A powered leg swings through an opening in the floor of a drive box, and fingers must not get in beside it. Design the lower of two sliding leaves that keep the opening shut. The leg itself pushes them, 8 cycles a minute.

Coordinates: x from the machine's middle, y from the columns' rear face.
- Floor opening: x 237 to 290.5, y −22 to 100. A slot goes on forward at x 237 to 247.5.
- Thigh bar: x 239 to 289. At this level it sweeps y −15 to 75.
- A link 8 mm thick, x 238.5 to 246.5, swings ahead of the thigh.
- Track: x 223 to 299, 4.8 mm high, shared with a 2 mm upper leaf. Its sides are bent up, so its floor is flat only from x 225.4 to 297. With the thigh fully forward, that leaf's tail is at y = 5.
- Outer flange: its rear edge, at y = −16, can serve as a stop. Behind it the side is open to x = 305.
- Box wall: y = −57. It bends into a lip 0.5 mm below the track's floor, with an inside radius of 8 mm; at the height of the track's floor this bend reaches forward to y = −51.8.

Dry running, no grease. 400 a year, for both sides of the machine.

The leaf has to cover the rear of the opening when the upper leaf has moved away, yet not hit the box wall when the thigh swings back. So it must travel less than the thigh.

I laser-cut it from 2 mm acetal sheet, which slides dry on coated steel. Two leaves then use 4 of the track's 4.8 mm.

- The thigh's window runs from y 0 to 65, much longer than the bar. The thigh moves freely in it first and pushes the leaf only about 10 mm forward and 15 mm back.
- The tail is at −35.5. Fully forward it still laps the opening's edge at −22 by over 3 mm; fully back, at −50.5, it stays just over 1 mm off the bend at the wall's foot.
- A 10.5 mm slot, open at the front, lets the link pass.
- A tab reaches out to x = 301 with its front edge at −27. It meets the flange after 11 mm, just beyond the normal travel.

The leaf is flat and alike on both faces, so it is turned over for the other side.

CAD program (build123d, mm):

```python
"""Lower shutter. Its window is longer, so it lags and covers the bay behind the upper leaf's tail; its tab stops at the guard's flange."""

from math import radians, sin, tan
from build123d import *

BUSHES = {12: (14, 8, 20, 1), 15: (17, 8, 23, 1), 20: (23, 10, 30, 1.5)}  # ISO 3547 by bore: seat, length in it, flange across and thick
BUSH_BORE, STUD_D, PIN_D = BUSHES  # of the hinges, the link studs and the crank pin
BUSH_SEAT, _, _, BUSH_FLANGE = BUSHES[BUSH_BORE]
FRAME_TUBE = (50, 25, 2, 4)
TUBE_W, TUBE_D, TUBE_WALL, _ = FRAME_TUBE
PLATE_T = 8
DRIVE_X = 291  # the drive plate, outboard, and the gear plate, inboard, meet here
LEG_X = 264
HUB_OUT = LEG_X + TUBE_W / 2
GUARD_T = 2
THIGH_GAP = 1.5
LINK_GAP = 1
GUARD_FLANGE_Y = (-16, 135)
SHUTTER_T = 2
SHUTTER_X = (225.5, 295.5)
SHUTTER_FRONT = 130
SHUTTERS = {"lower": (-35.5, (0, 65), (-16, 11)), "upper": (-39, (0, 30), (-15.5, 45.5))}  # tail, the window for the thigh, travel
SHIM_T = 1.5
KNEE_IN = LEG_X - TUBE_W / 2 - SHIM_T  # outer face of the inner knee plate
LINK_X = KNEE_IN + BUSH_FLANGE
BAY_IN, BAY_OUT, SLOT_OUT = LINK_X - THIGH_GAP, HUB_OUT + THIGH_GAP, LINK_X + PLATE_T + LINK_GAP  # of guard and shutters
PLAN = Plane.XY


def rounded_line(points, radii, closed=False):
    """A line through the points, each corner rounded by its radius."""
    points, runs, edges = [Vector(p) for p in points], [], []
    for i, (p, r) in enumerate(zip(points, radii)):
        if not r:
            runs.append((p, None, p))
            continue
        back, on = (points[i - 1] - p).normalized(), (points[(i + 1) % len(points)] - p).normalized()
        half = radians(back.get_angle(on)) / 2
        runs.append((p + back * (r / tan(half)), p + (back + on).normalized() * (r / sin(half) - r), p + on * (r / tan(half))))
    for i, (start, middle, end) in enumerate(runs):
        if middle is not None:
            edges.append(Edge.make_three_point_arc(start, middle, end))
        onward = runs[(i + 1) % len(runs)][0]
        if (closed or i < len(runs) - 1) and (onward - end).length > 1e-6:
            edges.append(Edge.make_line(end, onward))
    return Wire(edges)


def outline(*corners):
    """A face inside corners (u, v) or (u, v, radius)."""
    return Face(rounded_line([c[:2] for c in corners], [c[2] if len(c) > 2 else 0 for c in corners], closed=True))


def prism(plane, face, start, end, mode=Mode.ADD):
    extrude(plane.offset(start) * face, amount=end - start, dir=plane.z_dir, mode=mode)


(inner, outer), (tail, (rear, front), travel) = SHUTTER_X, SHUTTERS["lower"]
tab_x, tab_y, end = DRIVE_X + PLATE_T + GUARD_T, GUARD_FLANGE_Y[0] - travel[1], SHUTTER_FRONT
window = [(SLOT_OUT, end, 3), (SLOT_OUT, front, 3), (BAY_OUT, front, 2), (BAY_OUT, rear, 2), (BAY_IN, rear, 2), (BAY_IN, end, 3)]
with BuildPart() as piece:
    prism(PLAN, outline((inner, tail, 3), (tab_x, tail, 2), (tab_x, tab_y), (outer, tab_y, 1), (outer, end, 3), *window, (inner, end, 3)), -SHUTTER_T / 2, SHUTTER_T / 2)

result = piece.part
```
